People lift our pool robot out of the water by its nose, and this is what they hold. The pull is 200 N, nearly all forward, with a third as much upward. Expect wet hands, chlorine and full sun.

Coordinates: x from the middle plane, y backward from midway between the axles, z up from the floor. The part bridges an open hollow in the shell about 200 mm wide, whose rear wall slopes from y -137 at z 185 to y -144 at z 157. It stands on two flat seats at x ±109.5, y -165.5, z 158, where 4 mm screws come up from below. Bosses on the side trims press down on it there at z 163. The trims end at about x ±101.4 behind y -172, and further in toward the nose.

Its face continues the shell's nose: y -195 at z 150, y -187 at z 169. Leave at least 20 mm for fingers behind the middle. 40,000 a year.

The grip is a beam about 219 mm long between two screws. With 200 N in the middle it bends with 200 x 219 / 4 = 11 N m, mostly forward, so depth from front to back counts.

I mould it in ASA, which stands sun, as a channel open below: a 2.5 mm face, a 2.9 mm finger wall behind it and a sloping top between them. It is about 20 mm deep, and the stress comes to roughly 12 MPa. Six cross ribs and two end webs keep the walls apart. The open side lets the mould pull straight, without slides.

The finger wall lies at y -169 in the middle, which leaves about 26 mm to the hollow's rear wall at its foot and 31 mm at its top. It bows backward toward the ends.

The edges that the fingers pull on have a radius of 1 mm: the face's lower edge and the finger wall's foot, both in front and behind, and the finger wall's top edge. Left square, they would bite into wet skin at 200 N. The 2.5 and 2.9 mm walls have room for it: about 0.5 and 0.9 mm stay flat between the radii.

Each end has a 5 mm ear that fills the space between seat and boss, so the screw clamps it from both sides.

CAD program (build123d, mm):

```python
"""Handle."""

import functools
import math
from build123d import *

RIGHT, LEFT = -1, 1  # the robot's sides, as the sign of x
SIDES = (RIGHT, LEFT)
WALL = 2.5
DRAFT, FINE_DRAFT = 1, 0.75
CLEAR = 4.5
SKIN = ((78, 207, -218, 8, 40), (108, 203, -210, 9, 40), (133, 196, -203, 15, 41), (150, 179, -196, 23, 41), (168, 159, -189, 29, 44), (193, 146, -177, 29, 44),
        (223, 137, -158, 22, 46), (248, 128, -142, 22, 48), (263, 118, -124, 23, 52), (271, 95, -102, 23, 56), (276, 48, -78, 18, 56), (277, 4, -62, 5, 45))
ROOF_SLOPE, ROOF_FROM, ROOF_TO = 0.04, 188, 273
SHELL_WALL = 2.9
BAND_HIGH = ((-200, 174), (-181, 181), (-164, 186), (-138, 189), (-88, 192), (12, 201), (66, 208), (94, 213), (111, 221), (124, 233), (134, 250), (137, 264))
HANDLE_END = ((88, -226), (101.5, -172), (101.5, -132))  # x, y of the seam
HANDLE_LOW = ((-107, 158.8), (0, 148.5), (107, 158.8))  # x, z of its bowed lower edge
HANDLE_SCREW, HANDLE_SEAT, EAR = (109.5, -165.5), 158, 5
FINGER_Y, FINGER_BOW, RIDGE_Y, RIDGE_Z, RIDGE_BOW, RIDGE_SLOPE = -169, 600, -181, 187.5, 300, 0.85  # the handle's back
GRIP_RADIUS = 1  # on the edges that bare fingers pull on


def lean(height, draft=DRAFT):
    return abs(height) * math.tan(math.radians(draft))


def both(points):
    """Points and their twins across x = 0."""
    return [(side * p[0], *p[1:]) for p in points for side in SIDES]


def outline(points):
    """A face in XY through (x, y) or (x, y, corner radius)."""
    area = sum(a[0] * b[1] - a[1] * b[0] for a, b in zip(points, [*points[1:], points[0]]))
    face = Face(Wire.make_polygon([(p[0], p[1], 0) for p in (points if area > 0 else points[::-1])]))
    for x, y, radius in (p for p in points if len(p) > 2 and p[2] > 0):
        face = face.fillet_2d(radius, [face.vertices().sort_by_distance((x, y, 0))[0]])
    return face


def panel(x0, x1, y0, y1, radius=0):
    return outline([(x0, y0, radius), (x1, y0, radius), (x1, y1, radius), (x0, y1, radius)])


def prism(face, z0, z1, draft=0):
    """The face at z0, drawn out to z1 and narrowing by the draft."""
    solid = Solid.extrude(face, (0, 0, abs(z1 - z0)))
    if draft:
        solid = solid.draft([f for f in solid.faces() if abs(f.normal_at().Z) < 0.5], Plane.XY, draft)
    return Pos(0, 0, z0) * (solid if z1 > z0 else solid.mirror(Plane.XY))


def pad(x0, x1, y0, y1, root, tip, radius=0, draft=FINE_DRAFT):
    """A drafted block that has these sizes at its tip."""
    more = lean(tip - root, draft)
    return prism(panel(min(x0, x1) - more, max(x0, x1) + more, min(y0, y1) - more, max(y0, y1) + more, radius and radius + more), root, tip, draft)


def peg(d, root, tip, at=(0, 0), draft=FINE_DRAFT):
    """A boss or a cored hole along z that has the diameter d at its tip."""
    plane = Plane((at[0], at[1], root), x_dir=(1, 0, 0), z_dir=(0, 0, tip - root))
    if draft:
        return Solid.make_cone(d / 2 + lean(tip - root, draft), d / 2, abs(tip - root), plane)
    return Solid.make_cylinder(d / 2, abs(tip - root), plane)


def rod(d, z0, z1, at=(0, 0)):
    return peg(d, z0, z1, at, 0)


def turned(profile, at=(0, 0)):
    """A solid about z from (radius, z) or (radius, z, corner radius)."""
    return Pos(*at) * Solid.revolve(Plane.XZ * outline(profile), 360, Axis.Z)


def along_x(solid):
    """What was drawn in (y, z) and drawn out along x."""
    return Plane.YZ * solid


def along_y(solid):
    """What was drawn in (x, z) and drawn out toward -y."""
    return Plane.XZ * solid


def sided(solid):
    return [solid, solid.mirror(Plane.YZ)]


def blend(rows, t):
    """The cubic B-spline through the first and the last row that the others guide; t counts rows."""
    rows = [[2 * a - b for a, b in zip(rows[0], rows[1])], *rows, [2 * a - b for a, b in zip(rows[-1], rows[-2])]]
    k = max(0, min(int(t), len(rows) - 4))
    f = t - k
    weights = ((1 - f) ** 3, 3 * f ** 3 - 6 * f * f + 4, -3 * f ** 3 + 3 * f * f + 3 * f + 1, f ** 3)
    return [sum(w * row[i] for w, row in zip(weights, rows[k:])) / 6 for i in range(len(rows[0]))]


def sculpted(rows, depth, back, slope):
    """A smooth body through U-shaped rings that run back to y = back, sunk by depth along its normals."""
    def point(s, t):
        z, half, nose, bow, corner = blend(rows, s)
        flat, shoulder = 1 - corner / 170, nose + bow + 2.5 * corner
        ring = [(0, nose), (half * flat / 2, nose + bow * flat ** 2 / 4), (half * flat, nose + bow * flat ** 2), (half, nose + bow),
                (half, nose + bow + corner), (half, shoulder), (half, (shoulder + back) / 2), (half, back)]
        x, y = blend([(-x, y) for x, y in ring[:0:-1]] + ring, 7 + t)
        rise = min(max((z - ROOF_FROM) / (ROOF_TO - ROOF_FROM), 0), 1)
        return Vector(x, y, z + slope * y * rise * rise * (3 - 2 * rise))

    last, wires = len(rows) - 1, []
    for s in (k / 2 for k in range(2 * last + 1)):
        points = []
        for t in (k / 2 for k in range(-14, 15)):
            normal = (point(s, t + 0.01) - point(s, t - 0.01)).cross(point(s + 0.01, t) - point(s - 0.01, t)).normalized()
            sink = Vector(0, 0, 1) if s == last else Vector(normal.X, normal.Y * (abs(t) < 7), normal.Z * (s > 0))
            points.append(point(s, t) - sink * depth)
        wires.append(Wire([Edge.make_spline(points, parameters=list(range(len(points)))), Edge.make_line(points[-1], points[0])]))
    return Solid.make_loft(wires)


@functools.cache
def skin(depth):
    return sculpted(SKIN, depth, 240 + depth, ROOF_SLOPE)


@functools.cache
def skin_wall():
    return skin(0) - skin(WALL)


@functools.cache
def above(line, lift=0):
    """All that lies over a line of the side view, which runs level beyond its ends; lift moves the line along its normal."""
    curve = Edge.make_spline([(*p, 0) for p in line])
    points = [(curve @ (k / 40)) + Vector(0, 0, 1).cross(curve % (k / 40)) * lift for k in range(41)]
    first, last = points[0], points[-1] + curve % 1 * ((line[-1][1] + lift - points[-1].Y) / (curve % 1).Y if (curve % 1).Y > 0.5 else 0)
    points = [p for p in points[:-1] if (p - last).length > 3 and p.Y < last.Y] + [last]
    rest = Wire.make_polygon([last, (300, last.Y), (300, 400), (-300, 400), (-300, first.Y), first], close=False)
    return along_x(Solid.extrude(Pos(0, 0, -260) * Face(Wire([Edge.make_spline(points), *rest.edges()])), (0, 0, 520)))


def handle_span(gap):
    return prism(outline([(x + gap, y) for x, y in HANDLE_END] + [(-x - gap, y) for x, y in HANDLE_END[::-1]]), 130, 215, FINE_DRAFT)


def over_handle_edge():
    low = Edge.make_three_point_arc(*HANDLE_LOW)
    (right, _), _, (left, _) = HANDLE_LOW
    return along_y(prism(Face(Wire([low, *Wire.make_polygon([low @ 1, (left, 230), (right, 230), low @ 0], close=False).edges()])), 130, 230))


def handle_back(depth):
    """All that lies ahead of the bowed finger wall and under the ridge that slopes down to it, sunk by depth."""
    ridge = [(RIDGE_BOW + run, RIDGE_Z - 1.3 * depth + RIDGE_SLOPE * run) for run in (30, -25)]
    under_ridge = Pos(0, RIDGE_Y + RIDGE_BOW) * turned([(ridge[1][0], 140), (ridge[0][0], 140), *ridge])
    return under_ridge - peg(2 * (FINGER_BOW + depth), 215, 139, (0, FINGER_Y + FINGER_BOW), DRAFT)


def eased(solid, places):
    """The solid with the edge nearest to each place rounded for the fingers."""
    return solid.fillet(GRIP_RADIUS, [solid.edges().sort_by_distance(at)[0] for at in places])


x, y = HANDLE_SCREW
end, foot = HANDLE_END[-1][0], HANDLE_SEAT + 0.4
with BuildPart() as handle:
    # the face, its lower edge rounded in front and behind
    face = skin_wall() & ((over_handle_edge() & handle_span(0)) - above(BAND_HIGH))
    add(eased(face, [(0, -196, HANDLE_LOW[1][1]), (0, -193, HANDLE_LOW[1][1])]))
    # behind the face: a channel, open below, with ribs and end webs
    hollow = handle_back(SHELL_WALL) - above(BAND_HIGH, -SHELL_WALL) - [pad(x - 0.8, x + 0.8, -200, -150, 195, foot + GRIP_RADIUS + 0.5) for x in range(-75, 76, 30)]
    channel = (handle_back(0) & handle_span(0) & pad(-end, end, -200, -150, 195, foot)) - hollow
    # the finger wall's foot, behind and in front, and its top edge
    channel = eased(channel, [(0, FINGER_Y, foot), (0, FINGER_Y - SHELL_WALL, foot), (0, FINGER_Y, RIDGE_Z + RIDGE_SLOPE * (RIDGE_Y - FINGER_Y))])
    # the webs end inside the finger wall, so that its radii run on to the seams
    webs = sided(pad(end - 4.3, end + 1, y - 25, y + 20, 195, HANDLE_SEAT) & handle_span(0) & handle_back(SHELL_WALL / 2))
    for web in (channel, *webs):
        add(web & skin(1.2) - above(BAND_HIGH))
    # ears
    add(sided(prism(outline([(end - 2, y - 6), (x + 6, y - 6, 3), (x + 6, y + 5, 3), (end - 2, y + 5)]), HANDLE_SEAT, HANDLE_SEAT + EAR, FINE_DRAFT)))
    add([rod(CLEAR, HANDLE_SEAT, HANDLE_SEAT + EAR, at) for at in both([HANDLE_SCREW])], mode=Mode.SUBTRACT)

result = handle.part
```
